One gear motor drives the carrier's lift through a roller chain of 9.525 mm pitch. Its mounting has to let us tension that chain.

Use the motor's axis in its nominal position as datum, with plus y toward the tail. The motor stands upright with its shaft down. It has a 50 mm pilot and four M6 threads on a 65 mm circle, at 45 degrees. Four pillars, 14 mm across with M8 screws through them, stand at x ±48 and y ±34. Their tops are 36 mm above the floor plate, and the chain runs 10 mm above it.

The motor must move 10 mm toward the nose to take up wear, and 2 mm back to get the chain on. It weighs 4.5 kg and gives 11 N m. The chain pulls with 210 N under full load. Dry inside, 60 a year.

A flat plate that slides on the pillars is the simplest tensioner, and it needs only cutting and drilling. Moving 10 mm takes up 20 mm of chain. That is more than a pair of links at 19 mm, so a worn chain can be shortened before the travel runs out.

Four slots, 9 mm wide and 21 mm long, give the 12 mm of travel. The plate and its slots are shifted 4 mm toward the tail from the motor's axis, since most of the travel is toward the nose. At 120 × 108 mm, at least 7.5 mm of steel stays outside every slot.

I use 10 mm of mild steel S235. It is stiff against the chain, which pulls below the plate, and a 20 mm M6 screw from below still has 10 mm of thread in the motor. The bore is 50.4 mm for the pilot. The plate is laser-cut, drilled, tumbled and zinc plated.

The part in CadQuery (millimetres):

```python
"""Lift motor plate. It slides on its slots to tension the chain."""

import math
import cadquery as cq


def ring(pcd, count, start=0):
    """Points evenly spaced on a circle."""
    return [(pcd / 2 * math.cos(a), pcd / 2 * math.sin(a)) for a in (math.radians(start + 360 * k / count) for k in range(count))]


def grid(xs, ys):
    return [(x, y) for x in xs for y in ys]


CLEAR = {3: 3.4, 4: 4.5, 5: 5.5, 6: 6.6, 8: 9, 10: 11}  # ISO 273, medium
MOTOR_PLATE_T = 10
LIFT_PLATE = (120, 108)
LIFT_PILLARS = grid((-48, 48), (-34, 34))
SLACK_TRAVEL, TENSION_TRAVEL = 2, 10  # the second takes up 20 mm of chain, more than a pair of links
LIFT_PILOT, LIFT_MOTOR_SCREWS = 50, ring(65, 4, 45)

plate_centre = (0, (TENSION_TRAVEL - SLACK_TRAVEL) / 2, 0)

plate = (
    cq.Workplane("XY", origin=plate_centre)
    .box(*LIFT_PLATE, MOTOR_PLATE_T, centered=(True, True, False))
    .edges("|Z")
    .fillet(8)
    .faces(">Z")
    .workplane(origin=plate_centre)
    .pushPoints(LIFT_PILLARS)
    .slot2D(TENSION_TRAVEL + SLACK_TRAVEL + CLEAR[8], CLEAR[8], 90)
    .cutThruAll()
    .faces(">Z")
    .workplane(origin=(0, 0, 0))
    .hole(LIFT_PILOT + 0.4)
    .pushPoints(LIFT_MOTOR_SCREWS)
    .hole(CLEAR[6])
)

result = plate
```
